At the rear of a small tracked robot, a free-running wheel returns each track. It turns on a fixed steel shoulder, 3.4 mm in diameter and 8.8 long, between a screw head 6 mm in diameter and 3 high and a washer of the same diameter. Measured inward from the head's underside, the track's middle lies at 3.0. The track is 2 mm thick, runs on an axle 19.5 above the floor, and has two inner rows of teeth at 9.6 pitch, offset by half a pitch, 2.7 high and 4.6 wide at the base, with a groove of 1.6 between the rows. From 8.9 inward, a fixed boss fills a radius of 7.5 round the axle. The wheel turns at up to 400 rpm and carries 17 N if the track locks. It runs dry, indoors; 8,000 a year.

The load is small, so the wheel can be its own bearing. 17 N on 3.4 × 8.5 mm is 0.6 MPa on average, and ABS runs on the steel shoulder at that without a bush. The bore is 3.6 mm, 0.2 larger than the shoulder.

The hub is 8.5 mm long on a shoulder of 8.8. That leaves 0.3 mm of end float, so tightening the screw can't clamp the wheel. The hub lies off centre, from 2.85 outside the track's middle to 5.65 inside, because the shoulder does. The screw's head sinks inside the rim and ends level with it.

For the track the wheel has 12 teeth a row at 17.5 mm radius, staggered on either side of a 1 mm disc that runs in the groove. The shape tapers both ways from the disc and comes out of a two-plate injection mould. Both ends of the bore are chamfered by 0.3 mm.

The part in CadQuery (millimetres):

```python
"""Idler sprocket. z = 0 is the middle of the guide disc and of the track; z points outward, and the underside of the screw's head lies at z = 3."""

import math
import cadquery as cq

SIDES = (1, -1)  # outward, inward
OVERALL_W = 98
TRACK_W = 14.6
TRACK_X = (OVERALL_W - TRACK_W) / 2
SPROCKET_R, SPROCKET_TEETH = 17.5, 12
TOOTH_STEP = 360 / SPROCKET_TEETH
DISC_T, ROWS_W, SPROCKET_W = 1, 8.2, 13.4
LIP_Z, WEB_Z, RING_Z, WEB_FILLET = 6, 1.7, -2.2, 0.5
PEG_Z = LIP_Z - SPROCKET_W
RING_IN_R, RING_OUT_R = 10.8, 13.2
TOOTH_ROOT_W, TOOTH_W, TOOTH_CORNER_R = 3.8, 4.2, 1.5
BEVEL_R, BEVEL_DROP = 14.9, 1.1
PEG_IN_W, PEG_OUT_W = 3, 3.5
HUB_D = 7.4
IDLER_BORE, IDLER_BOSS_D, IDLER_FLOAT = 3.6, 8, 0.15
LEAD_IN = 0.3
BOLT_HEAD_H = 3
SHOULDER_L = 8.8
BOLT_X = TRACK_X + LIP_Z - BOLT_HEAD_H
DRAFT = 0.5


def drafted(sketch, start, end, angle=DRAFT):
    """The sketch, drawn from height start to height end and narrowing on the way."""
    way = math.copysign(1, end - start)
    plane = cq.Plane(origin=(0, 0, start), xDir=(1, 0, 0), normal=(0, 0, way))
    return cq.Workplane(plane).placeSketch(sketch).extrude(abs(end - start), taper=angle)


def around(body, start_angle=0):
    """One copy of the body per tooth, turned about the axis."""
    solid = body.val()
    return (
        cq.Workplane("XY")
        .polarArray(0, start_angle, 360, SPROCKET_TEETH)
        .eachpoint(lambda loc: solid.moved(loc))
    )


def wedge(inner, outer, inner_w, outer_w):
    """A trapezoid along +x, symmetric about the x axis."""
    return cq.Sketch().polygon([
        (inner, -inner_w / 2), (outer, -outer_w / 2), (outer, outer_w / 2), (inner, inner_w / 2), (inner, -inner_w / 2),
    ])


def sprocket_tooth():
    root, tip = RING_OUT_R - 0.7, SPROCKET_R - 0.05
    return wedge(root, tip, TOOTH_ROOT_W, TOOTH_W).vertices(">X").fillet(TOOTH_CORNER_R)


def sprocket_wheel():
    """Web, guide disc, lip, two staggered rows of teeth, and the pegs."""
    half, top = DISC_T / 2, ROWS_W / 2
    profile = (
        cq.Sketch()
        .polygon([
            (0, -half), (RING_IN_R - 0.25, -half), (RING_IN_R - 0.2, RING_Z), (RING_OUT_R - 0.1, RING_Z), (RING_OUT_R - 0.05, -half),
            (SPROCKET_R, -half), (SPROCKET_R, half), (RING_OUT_R + 0.1, half), (RING_OUT_R, LIP_Z), (RING_IN_R, LIP_Z),
            (RING_IN_R - 0.1, WEB_Z), (0, WEB_Z), (0, -half),
        ])
        .vertices(cq.selectors.BoxSelector((1, RING_Z + 0.1, -1), (RING_IN_R - 0.05, LIP_Z - 1, 1)))
        .fillet(WEB_FILLET)
    )
    wheel = cq.Workplane("XZ").placeSketch(profile).revolve(360, (0, 0, 0), (0, 1, 0))

    wheel = wheel.union(around(drafted(sprocket_tooth(), -half, -top, 2 * DRAFT)))
    wheel = wheel.union(around(drafted(sprocket_tooth(), half, top, 2 * DRAFT), TOOTH_STEP / 2))
    for s in SIDES:
        bevel = (
            cq.Workplane("XZ")
            .polyline([(BEVEL_R, s * top), (SPROCKET_R, s * (top - BEVEL_DROP)), (SPROCKET_R, s * top)])
            .close()
            .revolve(360, (0, 0, 0), (0, 1, 0))
        )
        wheel = wheel.cut(bevel)

    peg = wedge(RING_IN_R - 0.1, RING_OUT_R + 0.2, PEG_IN_W, PEG_OUT_W)
    return wheel.union(around(drafted(peg, -half, PEG_Z, 2 * DRAFT)))


outer, inner = BOLT_X - TRACK_X - IDLER_FLOAT, BOLT_X - TRACK_X - SHOULDER_L + IDLER_FLOAT
hub = (
    cq.Workplane("XZ")
    .polyline([
        (0, inner), (HUB_D / 2 - 0.2, inner), (IDLER_BOSS_D / 2, -DISC_T / 2), (IDLER_BOSS_D / 2, WEB_Z),
        (IDLER_BOSS_D / 2 - 0.1, outer), (0, outer),
    ])
    .close()
    .revolve(360, (0, 0, 0), (0, 1, 0))
)
bore = cq.Workplane("XY").circle(IDLER_BORE / 2).extrude(SPROCKET_W, both=True)

result = (
    sprocket_wheel()
    .union(hub)
    .cut(bore)
    .edges("%CIRCLE")
    .filter(lambda e: abs(e.radius() - IDLER_BORE / 2) < 0.01)
    .chamfer(LEAD_IN)
)
```
